For a pull-out handle on a server's power supply we need the part that the fingers touch. Underneath is a hardened steel frame of strip 1 thick and 6.2 high: a bar 36.9 long between the arms' centre lines, and two arms running back from it. Measure from the pivot axis at the arms' far ends: the bar's centre line is 15.9 in front, and the arms are straight from 8 forward. Users pull with 100 N. A socket's flange stands 20.5 to one side of the handle's middle, and nothing may reach more than 20 in front of the axis. The handle swings up and down until the grip lands on metal screw heads. It hangs in a fan's warm exhaust and must be flame-retardant. Yearly need: 200,000.

Strip edges 1 mm thick would cut into fingers at 100 N, so the grip wraps the bar and the front of both arms. It is moulded over the frame in PA6-GF30 V0, which is stiff enough to help the bar and tough enough to land on screw heads.

The section is 3.2 x 8.4, an even 1.1 of plastic round the strip. That puts the sides 20.05 from the middle, 0.45 clear of the socket's flange, and the front 17.5 from the axis. The gap for fingers is 33.7 wide between the arms.

The grip's arms run back to 9 from the axis, where the steel is still straight, so the mould seals on plain strip. It parts at half height with 1° of draft each way. Outer corners have a 3 radius, inner corners 1, and the long edges are rounded by 0.8.

The model, in FreeCAD:

```python
"""Handle grip."""

import math

import FreeCAD as App
import Part
from FreeCAD import Vector

T = 0.8  # sheet of the two ears that the frame's arms pivot on
EAR = 17.9
PIVOT_Y = -4
BAIL_T, BAIL_R, BAIL_H, BAIL_STEP = 1, 1.5, 6.2, 1.9
GRIP_T, GRIP_H, GRIP_YS = 3.2, 8.4, (-13, -21.5)
ARM = EAR - T - BAIL_T / 2 - 0.05


def u_plan(x, front, rear, t, r_out, r_in, z):
    """A U of width t, open to the rear, by its outer edges and corner radii."""
    xi, yi = x - t, front + t
    k = 1 - math.sqrt(0.5)  # middle of a quarter arc, from its corner, per radius
    m_out, m_in = k * r_out, k * r_in

    def line(a, b):
        return Part.LineSegment(Vector(*a, z), Vector(*b, z)).toShape()

    def arc(a, b, c):
        return Part.Arc(Vector(*a, z), Vector(*b, z), Vector(*c, z)).toShape()

    return Part.Wire([
        line((-x, rear), (-x, front + r_out)),
        arc((-x, front + r_out), (-x + m_out, front + m_out), (-x + r_out, front)),
        line((-x + r_out, front), (x - r_out, front)),
        arc((x - r_out, front), (x - m_out, front + m_out), (x, front + r_out)),
        line((x, front + r_out), (x, rear)),
        line((x, rear), (xi, rear)),
        line((xi, rear), (xi, yi + r_in)),
        arc((xi, yi + r_in), (xi - m_in, yi + m_in), (xi - r_in, yi)),
        line((xi - r_in, yi), (-xi + r_in, yi)),
        arc((-xi + r_in, yi), (-xi + m_in, yi + m_in), (-xi, yi + r_in)),
        line((-xi, yi + r_in), (-xi, rear)),
        line((-xi, rear), (-x, rear)),
    ])


x, (rear, front) = ARM + BAIL_STEP + GRIP_T / 2, (y - PIVOT_Y for y in GRIP_YS)

# half the grip, rounded along its top except at the rear ends, then mirrored
d = GRIP_H / 2 * math.tan(math.radians(1))  # draft of 1 degree on all sides
half = Part.makeLoft(
    [
        u_plan(x, front, rear, GRIP_T, 3, 1, 0),
        u_plan(x - d, front + d, rear - d, GRIP_T - 2 * d, 3 - d, 1 + d, GRIP_H / 2),
    ],
    True,  # solid
    True,  # ruled
)
top_edges = [
    e for e in half.Edges
    if e.CenterOfMass.z > GRIP_H / 2 - 0.01 and e.CenterOfMass.y < rear - 0.5
]
half = half.makeFillet(0.8, top_edges)
grip = half.fuse(half.mirror(Vector(0, 0, 0), Vector(0, 0, 1)))

# slot for the handle, in the middle of the grip's thickness
inset = (GRIP_T - BAIL_T) / 2
bail = Part.Face(
    u_plan(x - inset, front + inset, rear + 1, BAIL_T, BAIL_R + BAIL_T, BAIL_R, -BAIL_H / 2)
).extrude(Vector(0, 0, BAIL_H))

result = grip.cut(bail)
Part.show(result)
```
